Please design the stub that carries the small wheel at a flipper's tip and slides to tension its track.

The arm is an 11 mm plate; distances are from its inner face. It has a slot 20 mm wide and 31 long, with a recess 3 mm deep outside for a 26 mm washer. The washer has two M4 holes 11 mm apart, across the slot. An M3 screw runs along the slot, 4 mm outboard of the face, and pulls the stub toward the tip.

Inboard, two ball bearings 20 × 37 × 9 mm lie at 3 to 12 and 18 to 27 mm, kept on by a standard circlip. Their inner rings are 25.4 mm across. The wheel's bore is 36.9 mm and its face stands 2 mm from the arm.

Track pull and ground push reach 620 N, 15 mm inboard. It works in mud. 600 a year.

The load tries to tip the stub in its slot: 620 N × 15 mm = 9.3 N m. A 20 mm shaft would find almost nothing to lean on beside a 20 mm slot, so a 35 mm collar bridges it and bears on about 7 mm each side.

The collar is 2.3 mm thick and its edge lies in the mouth of the wheel's bore, which is 36.9 mm. A 25 mm step, 0.7 mm high, keeps it off the bearing's seal and outer ring, so only the inner ring is touched.

The outer end is 19.9 mm across and 7.5 long. That is shorter than the 8 mm of arm under the washer, so two M4 screws clamp the arm. The draw screw's hole passes between them, with 10 mm of thread on the tip side.

It is turned from 7075-T6 bar, drilled and tapped in a jig. A 12 mm bore, 15 deep, saves weight.

CAD program (CadQuery, mm):

```python
"""Tip axle. It stands on its inboard end, z = 0; the arm's inner face lies at z = 30, and x points toward the flipper's tip.
TIP_AXLE_Y and DRAW_Y are measured from the robot's middle plane, where the arm's inner face is at 230."""

import cadquery as cq

SIDES = (-1, 1)
TIP_COLLAR = (35, 2.3)  # bridges the arm's slot and keeps the axle square; it lies in the mouth of the wheel's bore
TIP_AXLE_Y, TIP_AXLE_OUTSIDE = 200, [(20, 1.7), (19, 1.3), (20, 24), (25, 0.7), TIP_COLLAR, (19.9, 7.5)]
TIP_AXLE_BORE = (12, 15)
DRAW_Y = 234
TIP_SCREWS, DRAW_THREAD = [(0, s * 5.5) for s in SIDES], 10  # the draw screw runs through the axle between these two
THREAD_PITCH = {3: 0.5, 4: 0.7, 5: 0.8, 6: 1, 8: 1.25}
CLEARANCE = {3: 3.4, 4: 4.5, 5: 5.5, 6: 6.6, 8: 9}

edge = 0.4
chamfered = ["<Z", None, None, "<Z", "<Z or >Z", ">Z"]  # the ends of each step that stand out

axle, length = cq.Workplane("XY"), 0
for (d, step), ends in zip(TIP_AXLE_OUTSIDE, chamfered):
    piece = cq.Workplane("XY", origin=(0, 0, length)).circle(d / 2).extrude(step)
    if ends:
        piece = piece.edges(ends).chamfer(edge)
    axle = axle.union(piece)
    length += step

# blind tapped holes, drilled two pitches deeper than their thread
axle = (
    axle.copyWorkplane(cq.Workplane("XY", origin=(0, 0, length)))
    .pushPoints(TIP_SCREWS)
    .cboreHole(4 - THREAD_PITCH[4], 4, 14, 14 + 2 * THREAD_PITCH[4])
)

across = TIP_AXLE_OUTSIDE[-1][0]
axle = (
    axle.copyWorkplane(cq.Workplane("ZY", origin=(-across / 2, 0, DRAW_Y - TIP_AXLE_Y)))
    .pushPoints([(0, 0)])
    .cboreHole(3, CLEARANCE[3], across - DRAW_THREAD, across)
)

bore, depth = TIP_AXLE_BORE
axle = axle.cut(cq.Workplane("XY").circle(bore / 2).extrude(depth))

result = axle
```
